Two end posts hold up the top beam of a plate robot's rear housing; 200 are needed a year. Measure x inward from the housing's end face, y from its mid-plane and z from the base.
- Base and beam are 379 mm apart. At each end, two M4 screws enter at x 5, y ±22, up to 12.5 mm deep, and a 4 mm dowel at x 5, y 0, 6 mm deep.
- Front and rear panels lie at y ±32. Their M4 screws, at x 22 and z 93, 194 and 295, reach 8 mm in; the rear panel skips the middle one.
- A 42 mm square motor stands at x 32, y 0, from z 28 up.
- Racks overhang the front and load each post with up to 18 N·m.
- The outer face is visible and gets wiped with ethanol.

The motor decides the section. It comes within 11 mm of the end face, so a solid post would hit it. A channel open to the inside lets the motor stand between the flanges: 44 mm of gap for 42 mm of motor, and 1 mm to the web.

The channel is 30 × 64 mm with 10 mm walls, cut from an extruded length of 6061-T6. Ten millimetres leaves 3 mm beside each M4 thread in the web's ends, and gives the panel screws their full 8 mm in the flanges. Strength is no issue: 18 N·m on a section modulus of about 16,000 mm³ is 1.1 MPa.

End threads are 16 mm deep, and the dowel holes are reamed for a press fit. Both flanges have all three panel holes. That makes the post symmetric, so one part turned half round serves the other end. White powder coat covers it, with threads and contact faces masked.

The part in FreeCAD (millimetres):

```python
"""End post."""

import FreeCAD as App
import Part
from FreeCAD import Vector

SNUG = 0.02
HOUSING = 68
PANEL_T = 2
DECK = 22
BEAM_T = 15
BEAM_TOP = 416
INSIDE = HOUSING - 2 * PANEL_T
POST_W, POST_T, POST_H = 30, 10, BEAM_TOP - BEAM_T - DECK
POST_SCREW_Y = 22
DOWEL_D = 4
DOWEL_L = 12
PANEL_EDGE, PANEL_ROWS = 22, (115, 216, 317)


def block(xs, ys, zs):
    """A box between three pairs of limits."""
    size = [b - a for a, b in (xs, ys, zs)]
    return Part.makeBox(*size, Vector(xs[0], ys[0], zs[0]))


post = block((0, POST_W), (-INSIDE / 2, INSIDE / 2), (0, POST_H))
post = post.cut(block((POST_T, POST_W), (POST_T - INSIDE / 2, INSIDE / 2 - POST_T), (0, POST_H)))

holes = []
for z in PANEL_ROWS:
    holes.append(Part.makeCylinder(2, INSIDE, Vector(PANEL_EDGE, -INSIDE / 2, z - DECK), Vector(0, 1, 0)))
for start in (0, POST_H - 16):
    for s in (-1, 1):
        holes.append(Part.makeCylinder(2, 16, Vector(POST_T / 2, s * POST_SCREW_Y, start)))
dowel_depth = DOWEL_L / 2 + 2
for start in (0, POST_H - dowel_depth):
    holes.append(Part.makeCylinder((DOWEL_D - SNUG) / 2, dowel_depth, Vector(POST_T / 2, 0, start)))

result = post.cut(holes).removeSplitter()
Part.show(result)
```
